- Holds a microswitch to a plywood wall from the far side, so that the switch can be shifted and locked from outside.
- Datum: midway between the switch's two mounting holes, which are 9.5 apart on a level line.
- Stack: switch 6.4 thick, wall 3 thick, then this part.
- Screws: two, 2 mm, 14 long, driven from the switch's side.
- Wall: an upright slot for each screw, 2.2 wide and 4.6 high, so that everything can move 1.2 up or down.
- Behind the datum, another plate stands at 12.5.
- Load: about 0.5 N on the switch's lever.
- No loose nuts: a child assembles it and can't reach inside later. 20,000 a year.

Once the toy is closed nobody can hold a nut, so this part has to be both nuts at once and must not turn. One strip with two threaded points does that: each screw stops it turning about the other.

It is 3 mm plywood, laser-cut, with two 1.5 mm holes at 9.5 mm in which the 2 mm screws cut their own thread. Switch, wall and strip add up to 12.4 mm, so the 14 mm screws come 1.6 mm through and full thread holds in the wood.

The strip travels with the switch, so its width follows from the slots. At 7 mm it still just covers a 4.6 mm slot when set 1.2 mm off centre, and so bears on wood both above and below the screw in between. It is 17 mm long with round ends, which leaves 3.75 mm beyond each screw and 4 mm to the plate behind.

The part in CadQuery (millimetres):

```python
"""Switch clamp. The nut of both switch screws: it and the switch pinch the plywood wall between them."""

import cadquery as cq

T = 3
PILOT_D = 1.5
SWITCH_PITCH = 9.5
CLAMP_SIZE = (17, 7)


def pair(middle, pitch):
    return middle - pitch / 2, middle + pitch / 2


clamp = (
    cq.Workplane("XY")
    .slot2D(*CLAMP_SIZE)
    .pushPoints([(y, 0) for y in pair(0, SWITCH_PITCH)])
    .circle(PILOT_D / 2)
    .extrude(T)
)

result = clamp
```
